This is the last piece of a robot's wrist: tools bolt to it, and the tool electronics live inside. z = 0 is the tool face, with the wrist at negative z.
- Tool face to ISO 9409-1-50-4-M6, its Ø6 dowel hole at 0°.
- Wrist collar: Ø80, ending at z = −31, with a Ø74.4 recess 2 mm deep. Eight M3 threads on Ø68 from 22.5°; Ø3 dowel at 56°.
- Room for a Ø56 board on three 15 mm M2.5 pillars, at radius 23 and 65°, 160° and 295°.
- A lamp ring, Ø79 outside, between z = −31 and −26, lit from inside at eight places.
- M12 socket at 0° and two M12 buttons at ±90°, all at z = −16, reaching 14 mm inward from radius 37.
- Load: 150 N sideways, along 90°, 471 mm in front of the face and 134 mm off its axis toward 0°.
- IP54. 1,000 a year.

The standard fixes the face; the rest is a cup behind it. It is turned from 6061-T6 bar, so that register, recess and the neck that centres it in the collar share one axis, then milled, drilled and anodised.

The cup is Ø59 inside and 24 mm deep, which takes the board with 1.5 mm round it and leaves socket and buttons room between board and floor. The floor is 4 mm thick under the recess and 9 mm where the M6 threads and pillars go.

Eight M3 screws hold it to the collar. Their heads are sunk to z = −20, so that 20 mm screws reach 7 mm into the threads. The knock puts 150 × 0.504 = 76 N·m on that joint, or 4 × 76 / (8 × 0.068) = 560 N on the worst screw. It also twists the joint by 150 × 0.134 = 20 N·m, or 20 / 0.034 = 590 N at the screw circle. Friction holds that: with the screws tightened to 2 kN each, it bears 8 × 2,000 × 0.15 = 2,400 N.

Behind the Ø78 body a Ø74.4 neck carries the lamp ring, with eight 3.5 mm holes for the light. Flat 16 mm seats let socket and buttons seal. The M6 threads and the light holes run through into the cup, so for IP54 the screws get threadlocker and the lamp ring is bedded in clear silicone.

The part in OpenSCAD (millimetres):

```openscad
// Tool flange.

$fn = 96;
eps = 0.01;

LEAD = 0.5;  // lead-in chamfer
PILOT_PLAY = 0.04;
DOWEL_PLAY = 0.02;
PITCH = 0.45;  // M2.5
CLEAR = 3.4;  // M3

// Output flange, and the face that it is screwed to
flange_pcd = 68;
dowel_d = 3;
dowel = 8;
small_m = 2.5;

ISO_PCD = 50;  // ISO 9409-1-50-4-M6
ISO_D = 63;
ISO_RECESS_D = 31.5;
ISO_RECESS = 5;
ISO_DOWEL = 6;
TOOL_D = 78;
LIGHT_Z = -31;
LIGHT = 5;
LIGHTS = 8;
TOOL_NECK_D = 74.4;
TOOL_PILOT = 2;
TOOL_ROOM_D = 59;
TOOL_FLOOR = 9;
TOOL_SCREW_Z = -20;
COLLAR_DOWEL_ANGLE = 56;
PORT_Z = -16;
PORT_X = 37;
BUTTON_ANGLES = [-90, 90];
TOOL_PILLAR_R = 23;
TOOL_PILLAR_ANGLES = [65, 200, 295];

top = LIGHT_Z - TOOL_PILOT;

module polar(r, angle, z = 0) {
    rotate([0, 0, angle]) translate([r, 0, z]) children();
}

// Holes go down from z = 0.
module drill(d, depth) {
    translate([0, 0, -depth - eps]) cylinder(d = d, h = depth + 2 * eps);
}

module tap(d, pitch, depth) {
    core = d - pitch;
    core_depth = depth + 3 * pitch;  // how deep the tap drill's full diameter goes
    rotate_extrude()
        polygon([
            [0, eps], [d / 2, eps], [d / 2, -depth],
            [core / 2, -depth], [core / 2, -core_depth],
            [0, -core_depth - 0.18 * core]
        ]);
}

module ream(d, depth) {
    core = d - 0.2;
    rotate_extrude()
        polygon([
            [0, eps], [d / 2, eps], [d / 2, -depth],
            [core / 2, -depth], [core / 2, -depth - 0.6],
            [0, -depth - 0.6 - 0.18 * core]
        ]);
}

// A hole from outside toward the axis, from radius r
module radial(r, angle, z, d, depth) {
    polar(r + eps, angle, z)
        rotate([0, -90, 0]) cylinder(d = d, h = depth + eps);
}

module tool_flange_body() {
    neck_r = (TOOL_NECK_D - PILOT_PLAY) / 2;
    register_r = (ISO_D - 0.02) / 2;
    room_r = TOOL_ROOM_D / 2;
    tool_r = TOOL_D / 2;
    recess_r = ISO_RECESS_D / 2;
    rotate_extrude($fn = 192)
        polygon([
            [0, -TOOL_FLOOR],
            [room_r, -TOOL_FLOOR],
            [room_r, top + LEAD], [room_r + LEAD, top],
            [neck_r - LEAD, top], [neck_r, top + LEAD],
            [neck_r, LIGHT_Z + LIGHT],
            [tool_r, LIGHT_Z + LIGHT],
            [tool_r, -ISO_RECESS - LEAD], [tool_r - LEAD, -ISO_RECESS],
            [register_r, -ISO_RECESS],
            [register_r, -LEAD], [register_r - LEAD, 0],
            [recess_r + LEAD, 0], [recess_r, -LEAD],
            [recess_r, -ISO_RECESS],
            [0, -ISO_RECESS]
        ]);
}

module tool_flange_holes() {
    // tool screws
    for (k = [0:3])
        polar(ISO_PCD / 2, 45 + 90 * k) drill(6, TOOL_FLOOR);

    // tool dowel
    polar(ISO_PCD / 2, 0) ream(ISO_DOWEL, 6);

    // tool flange screws
    for (k = [0:LIGHTS - 1])
        polar(flange_pcd / 2, (k + 0.5) * 360 / LIGHTS) {
            drill(CLEAR, -top);
            translate([0, 0, TOOL_SCREW_Z]) cylinder(d = 6, h = -TOOL_SCREW_Z + eps);
        }

    // collar dowel: ties the tool face's locating hole to the zero of the wrist's last joint
    polar(flange_pcd / 2, COLLAR_DOWEL_ANGLE, top)
        rotate([180, 0, 0]) ream(dowel_d + DOWEL_PLAY, dowel / 2 + 1);

    // pillars, their angles seen from below
    for (angle = TOOL_PILLAR_ANGLES)
        polar(TOOL_PILLAR_R, -angle, -TOOL_FLOOR)
            rotate([180, 0, 0]) tap(small_m, PITCH, 6);

    // light holes
    for (k = [0:LIGHTS - 1])
        radial(TOOL_NECK_D / 2, 360 * k / LIGHTS, LIGHT_Z + LIGHT / 2, 3.5, 8.5);

    // ports and their seats
    for (angle = concat([0], BUTTON_ANGLES)) {
        radial(TOOL_D / 2, angle, PORT_Z, 16, TOOL_D / 2 - PORT_X);
        radial(PORT_X, angle, PORT_Z, 12, 8.5);
    }
}

difference() {
    tool_flange_body();
    tool_flange_holes();
}
```
